Design the front fairing of a small unmanned aircraft that flies at up to 55 m/s. It covers the avionics and the front of the battery, and it is where airspeed is sensed. Stations are mm aft of the mouth of its total-pressure tube, which stands 2.5 mm out of the printed tip.

1. It fits over a spigot 107 mm in diameter and 12 mm long, whose shoulder is at station 178. The body there is 117 mm across. M3 threads lie in the spigot at top and bottom, at station 172.
2. It must clear a plate that reaches 30 mm from the axis at station 88, a disc 83 mm across at station 121, battery corners 39.5 mm from the axis from station 129 on, a radio that reaches 51 mm from the axis at 156 to 163, and a disc 104 mm across at 163 to 166.
3. It supplies total and static air pressure to two hoses behind, by steel tubes 3 mm outside.
4. Satellite and radio receivers inside must work through it.
5. Air load: 1,850 Pa on the full face, 20 N.
6. It comes off for each battery removal. 50 are needed a year.

Receivers behind the skin rule out metal and carbon. Sintered PA12 lets radio through and can print air passages inside the tip, so no separate probe is needed.

The skin is 1.2 mm from station 36 to 157, ample for 20 N. At the back it thickens inwards to a 107.4 mm bore, which leaves 0.2 mm of play round the spigot and enough depth to sink two M3 heads flush.

The tip is solid but for a closed chamber between stations 18 and 33. The total-pressure tube is bonded through the middle in a 3.4 mm hole and opens at the nose. Four 1 mm ports at station 29 feed the chamber. They are spread evenly round the cone, so a sideways flow partly averages out. A second tube leaves the chamber through its 3 mm rear wall, 8.5 mm off the axis.

Pressure on a cone's flank is not true static pressure, so the sensor must be calibrated in flight.

The part in build123d (millimetres):

```python
"""Nose cone."""

import math
from bisect import bisect
from functools import cache
from build123d import *

CUT = Mode.SUBTRACT
BOND = 0.2  # glue line
SLIP = 0.2  # play of printed and routed fits
LEAD = 0.4  # lead-in chamfer
M3_CLEAR = 3.4
CONE = ((1.5, 1), (7, 12), (12, 24), (21, 48), (37, 95), (50.5, 142), (56.5, 166), (58.5, 178))
SKIN = 1.2
CONE_R, CONE_END = CONE[-1]
SPIGOT_R, SPIGOT_L = 53.5, 12
CONE_SCREWS, CONE_SCREW_AT = (0, 180), CONE_END - SPIGOT_L / 2  # flush, on top and underneath
PITOT_D = 3
STATIC_WALL = (33, 36)
STATIC_X = -8.5
STATIC_PORTS, STATIC_AT, STATIC_D = (45, 135, 225, 315), 29, 1
UPWARD = Rot(-90, 0, 0)


def rod(d, z0, z1, mode=Mode.ADD):
    """A cylinder along Z at each current location."""
    with Locations((0, 0, (z0 + z1) / 2)):
        Cylinder(d / 2, abs(z1 - z0), mode=mode)


def profile(*outline, on=Plane.XZ):
    """A closed sketch: points are joined by lines, and a list of points is a spline."""
    runs = [part if isinstance(part, list) else [part] for part in outline]
    with BuildSketch(on) as sketch:
        with BuildLine():
            for run, following in zip(runs, runs[1:] + runs[:1]):
                if len(run) > 1:
                    Spline(*run)
                if math.dist(run[-1], following[0]) > 1e-6:
                    Line(run[-1], following[0])
        make_face()
    return sketch.sketch


def turned(*outline, mode=Mode.ADD):
    """Revolves a (radius, z) outline about Z."""
    return revolve(profile(*outline), Axis.Z, mode=mode)


def radial(angle, r, z):
    """A place at that angle from the top, whose +Z points outward."""
    return Rot(0, 0, angle) * Pos(0, r, z) * UPWARD


@cache
def sampled(line):
    curve = Edge.make_spline([Vector(r, z) for r, z in line])
    return [(curve.position_at(k / 1000), curve.tangent_at(k / 1000)) for k in range(1001)]


def radius(line, z, inset=0.0):
    """The radius of an outer line at station z, or of a surface that far inside it."""
    table = sampled(line)
    k = min(max(bisect(table, z, key=lambda row: row[0].Y), 1), len(table) - 1)
    (a, way), (b, _) = table[k - 1], table[k]
    return a.X + (b.X - a.X) * (z - a.Y) / (b.Y - a.Y) - inset / way.Y


def along(line, start, end, inset=0.0):
    """Spline points on a line between two stations."""
    low, high = sorted((start, end))
    knots = [low, *(z for _, z in line if low + 2.5 < z < high - 2.5), high]
    stations = sorted([*knots, *((a + b) / 2 for a, b in zip(knots, knots[1:]))], reverse=start > end)
    return [(radius(line, z, inset), z) for z in stations]


CONE_SCREW_R = radius(CONE, CONE_SCREW_AT - 3.4)

bore, tube = SPIGOT_R + SLIP, PITOT_D / 2 + BOND
front, back = STATIC_WALL
with BuildPart() as chamber:
    turned((3.5, 18), along(CONE, 18, front, SKIN), (3.5, front))
with BuildPart() as part:
    turned((tube, 2.5), along(CONE, 2.5, CONE_END), (bore + LEAD, CONE_END), (bore, CONE_END - LEAD), (bore, 160), along(CONE, 157, back, SKIN), (tube, back))
    add(chamber.part, mode=CUT)
    with Locations((STATIC_X, 0)):
        rod(2 * tube, front - 1, back + 1, CUT)
    with Locations(*[radial(a, radius(CONE, STATIC_AT), STATIC_AT) for a in STATIC_PORTS]):
        rod(STATIC_D, -3, 1, CUT)
    with Locations(*[radial(a, CONE_SCREW_R, CONE_SCREW_AT) for a in CONE_SCREWS]):
        CounterSinkHole(M3_CLEAR / 2, 3.4, 6, 90)

result = part.part
```
